An energy chain feeds the moving carriage of a rail-mounted robot. Its fixed end sits in a steel tray with a 4 mm floor, and that floor is too thin to hold the chain by itself. Design the piece under the floor that takes the fixings.

Take the chain's last pivot as datum, x along the rail and y across. The chain's end bracket, also 4 mm thick, has two M8 screws, 16 mm long, at x = 95, y = ±92. Five cable tie mounts with M8 studs, 12 mm long, stand at x = -15, y = 78, 38, -3, -42 and -72. Cross-bars of the bed pass 13.5 mm below the tray, so nobody gets a spanner in there. The chain tugs with about 200 N at each start and stop. We build 200 a year.

With no access from below, the threads have to be in the part itself. The tray's floor alone would give an M8 thread only three turns; a 9.53 mm plate gives more than seven, and the screws and studs reach 8 mm into it. It also leaves 4 mm of air above the cross-bars.

The outline follows the fixings: 150 x 230 mm, with 20 mm beyond the hole axes along the rail and 23 mm beyond the outermost ones across it. The corners are rounded by 8 mm. Seven holes are tapped right through, which is quicker than blind threads and lets chips fall out.

The load is small, so plain S235 will do. The plate is laser-cut, tapped, welded to the underside of the tray and painted with it.

CAD program (CadQuery, mm):

```python
"""Tray pad."""

import cadquery as cq

CHAIN_WIDTH = 230
CHAIN_LANES = {"Dress pack": 78, "Motor supply": 38, "Data": -3, "Track drive": -42, "Earth": -72}
PLATE_T = 9.53

FIXED_TIES = [(-15, y) for y in CHAIN_LANES.values()]
CHAIN_SCREWS = [(95, y) for y in (-92, 92)]
TRAY_HOLES = FIXED_TIES + CHAIN_SCREWS

# under the tray; it has the threads for the fixed end of the chain
plate = (
    cq.Workplane("XY")
    .center(40, 0)
    .rect(150, CHAIN_WIDTH)
    .extrude(PLATE_T)
    .edges("|Z")
    .fillet(8)
    .faces(">Z")
    .workplane(origin=(0, 0, 0))
    .pushPoints(TRAY_HOLES)
    .hole(8)
)

result = plate
```
